This rotor drives the water through a pool-cleaning robot. It sits on an upright motor shaft inside a round tube.

- Duty: 15 m³/h upward against about 6 kPa, at 2,800 rpm anticlockwise seen from above, with no more than 0.2 N m.
- Datum: the shaft's tip, z upward.
- Shaft: 8 mm, with a flat 3 mm from its axis over the last 20 mm, and an M4 thread 10 mm deep in its end. An M4 x 10 screw with an 8 mm head and a locking patch is available.
- Tube: 73 mm bore, from z = -19 to 13.
- Room along the axis: z = -28 to 11.
- Filtered pool water to 35 °C, with fine sand.
- The mould may have no collapsing core.
- Quantity: 30,000 a year.

At 15 m³/h and 2,800 rpm, 89 cm³ must pass in each turn. Between a 35 mm hub and 71 mm tips there are 3,000 mm², so the water climbs 30 mm per turn. The blades therefore start with a lead of 31 mm, to meet it nearly edge on, and grow to 51 mm to give it pressure. The duty point wants a tank test.

Three blades of 75 degrees cover 225 degrees in plan. They never overlap, so a plain two-part mould can open along the axis. Measured along the axis, each blade thins from 2.5 mm at the root and 1.5 mm at the tip to 0.8 mm at nose and tail. The tips clear the tube by about 1 mm.

PP-GF30 is stiff and stands pool water. The hub is hollow, with 2.2 mm walls, to avoid a thick lump. The flat carries the torque, and the screw clamps a 2.5 mm shelf over the shaft's end. The shelf will creep under the screw's head, so the locking patch has to keep the screw from turning out.

The part in CadQuery (millimetres):

```python
"""Impeller, drawn with the shaft's tip at z = 179."""

from math import cos, radians, sin, tan
import cadquery as cq

WALL = 2.5
DRAFT = 0.6  # ribs, bosses and bores
SHAFT = 8
SHAFT_FLAT = 3
IMPELLER_D, IMPELLER_Z, PUMP_TIP = 71, (160, 186), 179
DRUM_D, DRUM_TOP, DRUM_WALL = 35, 176, 2.2  # the hub that carries the blades
BLADES, BLADE_SWEEP, BLADE_LEAD = 3, 75, (31, 51)  # the lead at nose and tail: anticlockwise at 2800 rpm they lift about 15 m3/h against 6 kPa, with 0.18 N m at the motor, the drag of its shaft seal included
BLADE_ROOT, BLADE_TIP, BLADE_EDGE = 2.5, 1.5, 0.8  # thickness halfway along root and tip, and at nose and tail


def post(d, z0, z1, draft=DRAFT):
    """A round boss or core pin, d across at z0, narrowing toward z1."""
    height = abs(z1 - z0)
    cone = cq.Solid.makeCone(
        d / 2,
        d / 2 - height * tan(radians(draft)),
        height,
        cq.Vector(0, 0, z0),
        cq.Vector(0, 0, 1 if z1 > z0 else -1),
    )
    return cq.Workplane(obj=cone)


def polar(r, angle):
    return r * cos(radians(angle)), r * sin(radians(angle))


def around(solid, count):
    turns = [solid.rotate(cq.Vector(0, 0, 0), cq.Vector(0, 0, 1), 360 * k / count) for k in range(count)]
    return cq.Workplane("XY").newObject(turns)


def turned(profile):
    """An (r, z) profile revolved about z."""
    return cq.Workplane("XZ").polyline(profile).close().revolve(360, (0, 0, 0), (0, 1, 0))


def flatted(d, z0, z1, draft):
    """The hole for the pump shaft's end."""
    flat = d / 2 - SHAFT / 2 + SHAFT_FLAT
    side = (
        cq.Workplane("XZ")
        .polyline([(-d, z0), (flat, z0), (flat - (z1 - z0) * tan(radians(draft)), z1), (-d, z1)])
        .close()
        .extrude(d, both=True)
    )
    return post(d, z0, z1, draft).intersect(side)


def loft(sections):
    return cq.Solid.makeLoft([cq.Wire.makePolygon([cq.Vector(*p) for p in points], close=True) for points in sections])


def blade_stations():
    """Angle and height along the middle of a blade, whose lead grows evenly from nose to tail."""
    nose, tail = BLADE_LEAD
    angles = [BLADE_SWEEP * k / 8 for k in range(9)]
    return [(angle, IMPELLER_Z[0] + 4 + (nose + (tail - nose) * angle / BLADE_SWEEP / 2) * angle / 360) for angle in angles]


def blade():
    """A cambered foil, which thins toward nose and tail."""
    inner, outer = (DRUM_D - DRUM_WALL) / 2, IMPELLER_D / 2
    sections = []
    for angle, z in blade_stations():
        fullness = 1 - (2 * angle / BLADE_SWEEP - 1) ** 2
        root, tip = ((BLADE_EDGE + (thick - BLADE_EDGE) * fullness) / 2 for thick in (BLADE_ROOT, BLADE_TIP))
        profile = [(inner, z - root), (outer, z - tip), (outer, z + tip), (inner, z + root)]
        sections.append([(*polar(x, -angle), height) for x, height in profile])
    return loft(sections)


def under_blade(r):
    """All that lies under the middle of a blade, out to that radius."""
    sections = []
    for angle, z in blade_stations():
        end = BLADE_SWEEP + 14 - angle / 12
        outline = [polar(3, -end), *(polar(r, (end - angle) * k / 3 - end) for k in range(4)), polar(3, -angle)]
        sections.append([(x, y, z) for x, y in outline])
    return loft(sections)


foot, top = IMPELLER_Z
r, web = DRUM_D / 2, DRUM_TOP - DRUM_WALL

hub = (
    turned([(0, foot), (r - 0.55, foot), (r - 0.05, foot + 0.5), (r, foot + 4), (r - 0.15, DRUM_TOP), (0, DRUM_TOP)])
    .faces(">Z").edges().fillet(2)
)

# under the blades the hub is drafted the other way
sector = post(DRUM_D + 0.2, foot + 3, top, -DRAFT).intersect(cq.Workplane(obj=under_blade(IMPELLER_D / 2)))

# hollow from below, round the shaft's boss
hollow = (
    turned([(0, foot), (r - DRUM_WALL, foot), (r - DRUM_WALL - 0.15, web), (0, web)])
    .faces(">Z").edges().fillet(1)
)
boss = turned([(0, foot), (6.5, foot), (7, foot + 0.5), (7.2, web + 1), (7, top - 1), (6, top), (0, top)])
bore = cq.Workplane("XY", origin=(0, 0, foot)).circle(4.3 / 2).extrude(top - foot)

impeller = (
    hub
    .union(around(sector.val(), BLADES))
    .union(around(blade(), BLADES))
    .cut(hollow)
    .union(boss)
    .cut(flatted(SHAFT + 0.3, foot, PUMP_TIP, 0.55))
    .cut(bore)
    .cut(post(9, top, PUMP_TIP + WALL))
)

result = impeller
```
